Inside a small delivery robot, a removable tray of electronics weighing about 2 kg hangs between two of these parts. We need 600 a year, for dry indoor use.

Requirements, in mm from the rear face of the front post, at the tray's underside:
- It bridges two 20 x 20 steel posts of the frame, whose facing sides are at 0 and 398.8.
- The tray lies flat on it. M4 screws from above hold the tray at 23 and 301, on the part's centre line, and are undone in service. Nothing may stand proud of the top.
- There is no access from beneath for a spanner.
- Cable mounts 13 square are stuck to its inner side, centred 10 below the top.
- A steel tab that steadies the body's side joins it at 214.
- It may be up to 30 wide and 40 deep.

About 10 N rests on each rail, so strength decides nothing. What matters is a thread that works from one side, a flat top and a flat flank. I use S235 square tube, 20 x 20 x 2, the size of the posts, sawn to 398.8 and welded between them.

With no access from below, the tray's screws go into M4 blind rivet nuts. Each has a 6 hole in the top wall only, countersunk to 7, so that its head lies flush and the tray sits flat. The nut reaches 11 down, inside the hollow of the tube.

The tube's corners have a radius of 3, which leaves 14 of flat on the flank: just enough for the 13 cable mounts. The nut holes vent the tube for welding and coating, so it needs no other.

The part in build123d (millimetres):

```python
"""Tray rail.

It lies along y, with its rear end toward +y and its top toward +z. The origin is the middle of the tube,
199.4 behind the front post's rear face and 10 below the tray's underside. The ys of uprights and tray screws
are counted in the robot, where that face of the front post is at -68.
"""

from build123d import *

skin_t = 1.21
rivet_nut_d, rivet_nut_head = 6, 7  # M4
length = 704
rear_in = length / 2 - skin_t
tube, tube_wall, tube_r, vent_d = 20, 2, 3, 4
front_upright_y = -78
rear_upright_y = rear_in - tube / 2
tray_rail_l = rear_upright_y - front_upright_y - tube
tray_rail_y = (rear_upright_y + front_upright_y) / 2
tray_screw_ys = (-45, 233)
DOWN = (Align.CENTER, Align.CENTER, Align.MAX)
tray_rail_nuts = [y - tray_rail_y for y in tray_screw_ys]
run = tray_rail_l
nuts = tray_rail_nuts
screws = ()

with BuildPart() as bar:
    with BuildSketch(Plane.XZ):
        RectangleRounded(tube, tube, tube_r)
        RectangleRounded(tube - 2 * tube_wall, tube - 2 * tube_wall, tube_r - tube_wall, mode=Mode.SUBTRACT)
    extrude(amount=run / 2, both=True)
    for y in nuts:
        with Locations((0, y, tube / 2)):
            CounterSinkHole(rivet_nut_d / 2, rivet_nut_head / 2, depth=tube / 2, counter_sink_angle=90)
    for y in screws:
        with Locations(Pos(0, y) * Rot(0, 90, 0)):
            Hole(rivet_nut_d / 2)
    if not (nuts or screws):
        Cylinder(vent_d / 2, tube, align=DOWN, mode=Mode.SUBTRACT)

result = bar.part
```
